A 3 V toy motor needs a worm for its shaft: 6,000 rpm, 1 mN m in use and 5 at stall, in both thrust directions.

Heights count from a plane 8.1 mm above the motor's front face. The shaft is 2.0 across, finely knurled to 2.05, and ends at 6.9. It is pushed in by hand press, and the line can't measure how far.

The worm drives a nylon wheel with 26 straight teeth, module 0.6, 20°, 3 mm wide. The wheel's centre is at height 4.4 and 10.8 from the shaft's axis. One motor turn must move it one tooth, and the hand of the thread is right.

A bearing plate ends at height −2.9. A rotating sleeve passes above at 8.7, and a cam's face stands 4.2 to one side of the axis. On the other side a gear reaches down to height 1.9. Its face stands at 4.7, and comes in to 4.1 when its clutch slips.

The mesh is greased once, for life. 50,000 of these a year.

One tooth a turn means a single start, with a lead of π × 0.6 = 1.88 mm. The centre distance leaves 10.8 − 7.8 = 3 mm for the pitch radius. The outside diameter is then 7.2, which clears the cam's face by 0.6, and the gear's by 0.5 when the clutch slips.

Wheel and worm overlap for 4.3 mm either side of the wheel's centre. A length of 8 covers that, except the last 0.7 mm where teeth only enter, and stays under the sleeve.

Acetal is slippery against nylon and moulds accurately. The mould parts through the axis, with a side core for the bore.

The bore is 1.98, a light press on the shaft, and the knurl bites. It is blind and 6.9 deep, so the shaft bottoms in it and sets the height without measuring. Under the thread's root 1.26 mm of wall is left. At stall the thrust is about 5 / (3 × 0.26) = 6 N, where 0.26 allows for lead and friction. The gate is in the middle of the closed end, so no knit line weakens the pressed wall.

The part in CadQuery (millimetres):

```python
"""Worm. Single start, right hand. It is a light press on the motor's shaft, which bottoms in its blind bore."""

import math
import cadquery as cq


def tan(a):
    return math.tan(math.radians(a))


LEAD_IN = 0.3
PIN_SNUG = 1.98
MODULE = 0.6
PRESSURE = 20
THINNING = 0.12
WORM_PITCH_D = 6
WORM_LENGTH = 8
WHEEL_TEETH = 26
PINION_TEETH = 10
GEAR_TEETH = 37
CAM_Z = 73
IDLER_Y = -(WORM_PITCH_D + MODULE * WHEEL_TEETH) / 2
SPUR_CENTRES = MODULE * (PINION_TEETH + GEAR_TEETH) / 2
IDLER_Z = CAM_Z - math.sqrt(SPUR_CENTRES**2 - IDLER_Y**2)
WORM_Z = 59.5
MOTOR_LENGTH = 26.9
MOTOR_Z = 24.5
MOTOR_SHAFT_OUT = 15
MOTOR_TOP = MOTOR_Z + MOTOR_LENGTH


def worm_bore():
    r, depth = PIN_SNUG / 2, MOTOR_TOP + MOTOR_SHAFT_OUT - WORM_Z
    return (
        cq.Workplane("XZ")
        .polyline([(0, 0), (r + LEAD_IN, 0), (r, LEAD_IN), (r, depth), (0, depth)])
        .close()
        .revolve(360, (0, 0), (0, 1))
    )


lead, tip, root = math.pi * MODULE, WORM_PITCH_D / 2 + MODULE, WORM_PITCH_D / 2 - 1.25 * MODULE
gap = lambda r: lead / 4 + THINNING / 2 + (r - WORM_PITCH_D / 2) * tan(PRESSURE)
first = (IDLER_Z - WORM_Z + lead / 2 + lead / 4) % lead - 2 * lead
turns = round(WORM_LENGTH / lead) + 3
groove = (
    cq.Workplane("XZ")
    .polyline([(root, -gap(root)), (tip + 0.1, -gap(tip + 0.1)), (tip + 0.1, gap(tip + 0.1)), (root, gap(root))])
    .close()
    .sweep(cq.Wire.makeHelix(lead, turns * lead, WORM_PITCH_D / 2), isFrenet=True)
    .translate((0, 0, first))
)
worm = (
    cq.Workplane("XY")
    .circle(tip)
    .extrude(WORM_LENGTH)
    .rotate((0, 0, 0), (0, 0, 1), 30)
    .cut(groove)
    .cut(worm_bore())
)

result = worm
```
